A flexible brush sweeps the pool floor at each end of a cleaning robot and loosens dirt for the inlets behind it. It does not turn; it drags and flexes in both directions of travel, thousands of times, in chlorinated water.

It is held by pinching its upper edge between the robot's flat underside, 44 mm above the floor, and a bar 5 mm thick screwed up against it. From the bar's inner edge, the bar has a pocket 10.5 mm wide, 237 mm long and 1.7 mm deep, which drops to 2.8 mm deep from 7.4 mm onward. Tracks run 142 mm to either side of the middle. The brush must not lift the tracks off the floor; the robot weighs only about 1 N in water, though its jets press it down when it runs. 4,000 a year.

Constant bending in pool water points to silicone, pressed in one piece with its fingers.

The upper edge is a flat spine 2 mm thick, so the 1.7 mm pocket squeezes it by 0.3 mm. Along its edge runs a bead 0.8 mm deeper, which hooks behind the pocket's step: a finger that snags pulls against the bead and not only against friction.

From the spine each finger hangs down past the bar's inner edge, 2 mm thick, and from 22 mm above the floor it curls outward under the bar. The curl makes it yield instead of standing on its tip. Unbent, the tip ends 1.5 mm below the floor's level, so that it rests on the floor slightly bent. A tip that ended 0.3 mm above a flat floor would carry no weight, but it would not touch that floor either, and would leave the fine dirt that lies there. The bend costs little: with silicone of about 2.5 MPa, a section of 12 × 2³ / 12 = 8 mm⁴ and the square of the lever summed along the finger, about 6,300 mm³, each tip presses with 2.5 × 8 × 1.5 / 6,300 = 0.005 N. The 26 fingers of both brushes then carry about 0.12 N at rest, of the robot's 1 N.

There are 13 fingers, each 12 mm wide: nine in the middle and two at each end, with 2 mm between neighbours and 30 mm between the groups. The strip is 236 mm long, well inside the tracks.

The model, in FreeCAD:

```python
"""Brush, drawn where it stands in the robot: z = 0 is the pool floor, y = 0 the robot's middle, x points outward, and the bar's inner edge lies at x = 186."""

import math

import FreeCAD as App
import Part
from FreeCAD import Vector

END_X = 227
TRAY_CHIN = (217, 44)
BAR_X = (186, 219)
BAR_T = 5
FINGER_W, FINGER_T, FINGER_KNEE, FINGER_REACH, FINGERS = 12, 2, 22, 13, [-112, -98, *range(-56, 57, 14), 98, 112]


def curl(start, end):
    """An arc that leaves start straight down and bends outward to end."""
    dx, dz = end.x - start.x, end.z - start.z
    radius = (dx ** 2 + dz ** 2) / (2 * dx)
    angle = (math.atan2(dz, dx - radius) - math.pi) / 2
    middle = start + Vector(radius + radius * math.cos(angle), 0, radius * math.sin(angle))
    return Part.Arc(start, middle, end).toShape()


def brush_section():
    """The brush from the side: a flat spine with a bead, and a finger that curls down. It is drawn unbent, with its tip 1.5 below the floor's level."""
    top, x = TRAY_CHIN[1], BAR_X[0]
    bend = FINGER_T * math.sqrt(0.5)
    spine_end, spine_start = Vector(x + 10, 0, top), Vector(x, 0, top)
    shoulder = Vector(x - FINGER_T, 0, top - FINGER_T)
    outer_knee, inner_knee = Vector(x - FINGER_T, 0, FINGER_KNEE), Vector(x, 0, FINGER_KNEE)
    outer_tip, inner_tip = Vector(x + FINGER_REACH, 0, -1.5), Vector(x + FINGER_REACH + 0.5, 0, -0.1)
    inside = Part.makePolygon([
        inner_knee,
        Vector(x, 0, top - FINGER_T),
        Vector(x + 7.5, 0, top - FINGER_T),
        Vector(x + 7.8, 0, top - FINGER_T - 0.8),
        Vector(x + 10, 0, top - FINGER_T - 0.8),
        spine_end,
    ])
    edges = [
        Part.LineSegment(spine_end, spine_start).toShape(),
        Part.Arc(spine_start, Vector(x - bend, 0, top - FINGER_T + bend), shoulder).toShape(),
        Part.LineSegment(shoulder, outer_knee).toShape(),
        curl(outer_knee, outer_tip),
        Part.LineSegment(outer_tip, inner_tip).toShape(),
        curl(inner_knee, inner_tip),
        *inside.Edges,
    ]
    return Part.Face(Part.Wire(edges))


reach, root = FINGERS[-1] + FINGER_W / 2, TRAY_CHIN[1] - BAR_T - 1
section = brush_section()
section.translate(Vector(0, -reach, 0))
brush = section.extrude(Vector(0, 2 * reach, 0))
gaps = [
    Part.makeBox(END_X - BAR_X[0] + 5, b - a - FINGER_W, 2 * root, Vector(BAR_X[0] - 5, a + FINGER_W / 2, -root))
    for a, b in zip(FINGERS, FINGERS[1:])
]

result = brush.cut(gaps)
Part.show(result)
```
